- Two of these, lying level and parallel 354 mm apart, join the foot plates of a welding positioner's pedestal to the pads under its drive plate.
- Below: a foot plate 135 x 600 x 12 mm. Above: a pad 80 x 550 x 20 mm, machined after welding. The faces are 60 mm apart.
- A 4 mm plate closes each end and must finish flush with the pad.
- A 60 x 60 mm cross tube butts against the inner side, 235 mm from mid-length.
- Room: from the leg's centreline, 56 mm outward to bolt washers and 100 mm inward to a gearbox.
- Worst load: the end stop twists the pedestal about the vertical with 12.8 kN m. The weight above is about 12 kN on the pair.
- Indoors, painted with the pedestal. 120 a year.

The twist reaches the two legs as a pair of forces along their length: 12.8 kN m / 0.354 m = 36 kN each. A long, low wall carries that well, so I lay a hollow section flat between foot and pad, where separate posts would have to bend.

The section is 80 x 60 x 5 mm in S235. Its height fills the gap, and its width equals the pad's. The two upright walls share the shear: 36,000 / (2 x 5 x 542) = 6.6 MPa. The weight adds about 1 MPa.

The leg is sawn to 542 mm, so that two 4 mm caps bring it to the pad's 550. It needs no holes and no machining, because the pad above it is faced once the pedestal is welded.

The model, in build123d:

```python
"""Pedestal leg."""

from build123d import *

LEG = (80, 60, 5)
LEG_LENGTH = 542
CUT = Mode.SUBTRACT


def span(size, middle=0):
    return middle - size / 2, middle + size / 2


def slab(x, y, z, radius, plane=Plane.XY, mode=Mode.ADD):
    """A plate or window with round corners."""
    with BuildSketch(plane.offset(min(z))) as shape:
        with Locations((sum(x) / 2, sum(y) / 2)):
            RectangleRounded(x[1] - x[0], y[1] - y[0], radius)
    extrude(shape.sketch, abs(z[1] - z[0]), mode=mode)


def box_tube(section, length):
    """Cold-formed hollow section, EN 10219, along z about the origin."""
    w, h, wall = section
    slab(span(w), span(h), span(length), 2 * wall)
    slab(span(w - 2 * wall), span(h - 2 * wall), span(length), wall, mode=CUT)


with BuildPart() as leg:
    box_tube(LEG, LEG_LENGTH)

result = leg.part
```
